Underneath a table-mounted robot, the hollow column of its base ends in a 150 mm opening that must be closed against dust and stray fingers, yet opened for work on the wiring. Around the opening is a recess 176 mm across and 5 mm deep, with eight M4 threads evenly spaced on a 164 mm circle, the first 22.5° from straight ahead. The base's foot stands flat on the table, so nothing may project from the recess. The cover carries no load, and 800 are wanted each year.

Nothing loads this piece, so the 5 mm recess decides its form: a flat disc of 1.9 mm DC01 sheet, laser cut and painted. With M4 button heads, 2.2 mm high, it takes up 4.1 mm and stays 0.9 mm clear of the table. Cap heads 4 mm high would stand out and keep the foot from sitting flat.

At 174 mm across, the disc has 1 mm of play all round in its recess and overlaps the opening by 12 mm. Eight 4.5 mm holes match the threads and leave 2.75 mm of sheet to the edge. The even spacing lets the disc go on in any of eight positions.

CAD program (CadQuery, mm):

```python
"""Base cover."""

import cadquery as cq

SHEET = 1.9
CLEAR = {3: 3.4, 4: 4.5, 5: 5.5, 6: 6.6, 8: 9, 10: 11}

BASE_COVER_D = 176

result = (
    cq.Workplane("XY")
    .circle((BASE_COVER_D - 2) / 2)
    .extrude(SHEET)
    .faces(">Z")
    .workplane(origin=(0, 0, SHEET))
    .polarArray(164 / 2, 22.5, 360, 8)
    .hole(CLEAR[4])
)
```
